- Closes the opening in a robot's flank through which a lidar and a camera look out; from outside they should not be seen.
- The flank there is flat and leans inward by 25.5°. Positions: x to the tail, z up, seen square from the side.
- Opening in the side shell: -213, 504; 21, 504; 76, 566; 58, 579; -212, 579. It has no frame at its front.
- The pane lies against the inner ends of the shell's edges, which are 3 mm wide.
- In front it meets the visor's edge, which runs from -269, 496 to -198, 605. Leave a 2 mm seam.
- A crease of the body at z 496 is the lower limit.
- Rain and splash, no load.
- Left and right openings are mirror images. 80 a year.

Since the flank is flat here, the pane can be flat too, and a flat pane serves both sides when turned over. One outline covers all 80.

The material is smoked acrylic, 3 mm thick: it looks black from outside but passes the camera's light and the lidar's. Laser cutting needs no tool and leaves clear edges.

The pane is bonded behind the shell, so it must reach past the 3 mm edges. It overlaps the opening by 6 mm of height below, which keeps it 2 mm above the crease, by 11 mm above, and by 16 mm at the rear tip. The rear corners are rounded to 6 mm.

At the front there is no frame to hide behind, so the edge itself shows. It runs parallel to the visor's edge, 2.4 mm behind it along x. Measured square to the sloping edge, that leaves the full seam of 2 mm; 2 mm along x would leave only 1.7 mm. Heights are stretched by 1/cos 25.5° for the flat pattern, since the pane leans.

The model, in FreeCAD:

```python
"""Side window. Smoked like the visor: black from outside, it passes the cameras' light and the lidar's. Lies flat: x as on the robot, y up the sloping flank from the brow."""

import math

import FreeCAD as App
import Part
from FreeCAD import Vector

WALL = 3
BROW_Z = 496
ROOF_Z = 605
SIDE_Y, EAVES_Y = 212, 160  # half widths of the body at the crease, z 496, and at the roof
LINTEL_Z = 579
WINDOW_TIP = (76, 566)
SEAM_FOOT = (-268, BROW_Z)
SEAM_TOP = (-197, ROOF_Z)

WINDOW_LEAN = math.atan2(SIDE_Y - EAVES_Y, ROOF_Z - BROW_Z)

seam_x = lambda z: SEAM_FOOT[0] + 1.4 + (z - BROW_Z) * (SEAM_TOP[0] - SEAM_FOOT[0]) / (ROOF_Z - BROW_Z)  # 2.4 behind the visor's edge along x, 2 square to it
corners = [(seam_x(BROW_Z + 2), BROW_Z + 2), (40, BROW_Z + 2), (WINDOW_TIP[0] + 16, WINDOW_TIP[1]), (70, LINTEL_Z + 11), (seam_x(LINTEL_Z + 11), LINTEL_Z + 11)]
points = [Vector(x, (z - BROW_Z) / math.cos(WINDOW_LEAN), 0) for x, z in corners]
pane = Part.Face(Part.makePolygon(points + points[:1])).extrude(Vector(0, 0, WALL))

# the three upright edges away from the seam
front = [e for e in pane.Edges if e.BoundBox.ZLength > WALL / 2 and e.CenterOfMass.x > 0]
pane = pane.makeFillet(6, front)

result = pane
Part.show(result)
```
